- Job: carry two casters under the sheet steel floor of a wheeled cabinet. One design must serve at the front and at the rear, facing the same way.
- Datum: the line between the two caster stems, with the floor's underside 22 mm above the casters' seating face.
- Casters: M12 stems, 195 mm either side of the middle, in weld nuts with a 14.8 mm pilot, 19 mm across flats and 10 mm high.
- Floor: 2 mm steel with a turned-down rim. The rim's inner face is 48 mm ahead of the front caster line, and 26 mm behind the rear one. The rim's sides are 238 mm from the middle.
- Nuts under the floor, 11 mm wide and 4 mm high, lie 209 mm from the middle: 4 mm behind the front caster line and 51 mm ahead of the rear one.
- Load: up to 410 N. On an uneven floor one caster may carry all of it.
- Wet floors; 4,000 a year.

The bearer has to bridge 22 mm between floor and casters, and be weldable where the rear rim leaves only 26 mm. I fold it from 3 mm S235 as a channel 46 mm wide, 22 mm high and 440 mm long, and powder coat it with the threads masked.

The front leg turns out into an 18 mm flange for spot welds. The rear leg stays plain and ends against the floor, where it is tacked. A flange there would hit the rear rim; the plain leg clears it by 3 mm. The flange also stops short of the nut ahead of the rear line, and the front nut hangs inside the open channel.

If one caster carries all 410 N, the moment is at most 410 × 195 = 80 N m. On a section modulus of about 1,300 mm³ at the caster's hole that is 62 MPa, against a yield of 235 MPa. The 15 mm holes give the nuts' pilots 0.2 mm of play.

The model, in CadQuery:

```python
"""Bearer."""

import cadquery as cq
from cadquery.selectors import NearestToPointSelector as Near

PLATE = 2
DECK = 98
CASTER_X = 195
CASTER_H = 74
BEARER_T, BEARER_L, BEARER_W, BEARER_LAP, NUT_PILOT = 3, 440, 46, 18, 14.8  # for weld nuts DIN 929 M12

half, high = BEARER_W / 2, DECK - PLATE - BEARER_T - CASTER_H
inner, top = half - BEARER_T, high + BEARER_T

# A strip of sheet, bent at each corner with an inside radius of BEARER_T
bearer = (
    cq.Workplane("YZ")
    .polyline([
        (-half - BEARER_LAP, high), (-half, high), (-half, 0), (half, 0), (half, top),
        (inner, top), (inner, BEARER_T), (-inner, BEARER_T), (-inner, top), (-half - BEARER_LAP, top),
    ])
    .close()
    .extrude(BEARER_L / 2, both=True)
)
bearer = bearer.edges(
    Near((0, -inner, top)) + Near((0, -half, 0)) + Near((0, half, 0))
).fillet(2 * BEARER_T)
bearer = bearer.edges(
    Near((0, -half, high)) + Near((0, -inner, BEARER_T)) + Near((0, inner, BEARER_T))
).fillet(BEARER_T)

holes = (
    cq.Workplane("XY")
    .rarray(2 * CASTER_X, 1, 2, 1)
    .circle((NUT_PILOT + 0.2) / 2)
    .extrude(high)
)

result = bearer.cut(holes)
```
